The nose of a mower has an opening below its guard hoop. Cooling air for the engine has to come in there, and sticks and hands have to stay out. Dimensions lie in the hoop's plane, from the middle of its crossbar's axis, y up.
- The hoop is 32 mm tube. Its legs run from the bar down and outward to (±305, -158), with bends of 56 mm radius at the top. From there upright 32 mm stubs at x = ±305 go down to the hull, on foot plates 44 mm wide and 4 mm thick.
- The panel lies on three tabs with M6 threads at (0, -39.5) and (±237.5, -124.6). Their faces are 10 mm ahead of the tube's axis.
- The hoop is a welded frame, so the threads may be off by 1 mm.
- The hull begins about 200 mm below the bar.
- Grass, rain and knocks; 300 a year.

The panel sits 10 mm ahead of the tubes' axis, where they are still 25 mm wide, so it has to fit inside the hoop. I make it 390 mm wide at the top and 564 mm at the bottom, from 19 to 194 mm below the bar's axis. The upper corners have a 45 mm radius and follow the hoop's bends.

Each side runs along the leg and then straight down beside the stub, with corners at (±195, -19), (±282, -157) and (±282, -194). Seen square to the panel, that leaves about 3 mm at the legs and 7 mm at the stubs, while the holes pass 8 mm. A plain trapezium, 380 mm wide at the top and 570 mm at the bottom, would let fingers and sticks in at its sides: the gap beside each leg would widen from about 9 mm below the bend to 18 mm near the leg's foot.

It is 2 mm DC01, cut by laser. Outline and holes come from the same program, so 300 a year need no punching tool. The edges are brushed and the panel is powder-coated.

Round 8 mm holes on a 15 x 13 mm grid keep sticks and fingers out and open about a quarter of the field. Webs of at least 5 mm stay between them. The field stops short of the rim and of the screws, which leaves solid metal there. The three screw holes are 8 mm, to take up the frame's error.

The part in CadQuery (millimetres):

```python
"""Grille. x and y as in the hoop's plane, from the middle of its crossbar; z = 0 is the panel's back, on the tabs, 10 mm ahead of the tube's axis."""

import math
import cadquery as cq

SEAM = 0.05  # play of a fitted weld
EDGE_BREAK = 0.2  # brushed onto the cut edges of the large sheet pieces that a hand meets
TUBE_D = 32
HOOP_FOOT, HOOP_CORNER = cq.Vector(305, -110, 275), cq.Vector(206, -139.5, 430)
TAB, TAB_HOLE, TAB_CLEAR = (30, 36, 6), 24, 8  # the panel's 8 mm holes take up the welded frame's errors
GRILLE_T, GRILLE_AHEAD, GRILLE_PITCH, GRILLE_HOLE = 2, 10, (15, 13), 8
X = cq.Vector(1, 0, 0)


def both_sides(half):
    """The corners of a half outline, and their mirror images in reverse."""
    return [*half, *((-x, y) for x, y in reversed(half) if x)]


def inside(point, corners):
    """How far a point lies inside a convex outline."""
    sides = list(zip(corners, [*corners[1:], corners[0]]))
    turn = math.copysign(1, sum(a[0] * b[1] - a[1] * b[0] for a, b in sides))
    return min(turn * ((b[0] - a[0]) * (point[1] - a[1]) - (b[1] - a[1]) * (point[0] - a[0])) / math.dist(a, b) for a, b in sides)


LEG = (HOOP_CORNER - HOOP_FOOT).normalized()
HOOP_PLANE = cq.Plane(origin=(0, HOOP_CORNER.y, HOOP_CORNER.z), xDir=X, normal=X.cross(LEG))  # z points ahead

# from the tube's axis to the hole of a tab whose end touches the tube
reach = math.sqrt((TUBE_D / 2 + SEAM) ** 2 - (GRILLE_AHEAD - TAB[2]) ** 2) + TAB_HOLE
side = HOOP_PLANE.toLocalCoords(HOOP_FOOT + LEG * 64 + HOOP_PLANE.zDir.cross(LEG) * reach)
screws = [(0, -reach), (side.x, side.y), (-side.x, side.y)]

half = [(282, -194), (282, -157), (195, -19)]  # up beside the stub, then along the leg
edge = both_sides(half)
spots = [(i * GRILLE_PITCH[0], -34 - j * GRILLE_PITCH[1]) for j in range(12) for i in range(-18, 19)]
spots = [s for s in spots if inside(s, edge) > 11 and min(math.dist(s, screw) for screw in screws) > 13]

grille = (
    cq.Workplane("XY")
    .polyline(edge)
    .close()
    .extrude(GRILLE_T)
    .edges("|Z and (not >Y)")
    .fillet(3)
    .edges("|Z and >Y")
    .fillet(45)
    .faces("|Z")
    .edges()
    .chamfer(EDGE_BREAK)
)
grille = (
    grille.faces(">Z")
    .workplane(origin=(0, 0, 0))
    .pushPoints(screws)
    .hole(TAB_CLEAR)
    .faces(">Z")
    .workplane(origin=(0, 0, 0))
    .pushPoints(spots)
    .cskHole(GRILLE_HOLE, GRILLE_HOLE + 2 * EDGE_BREAK, 90)
)

result = grille
```
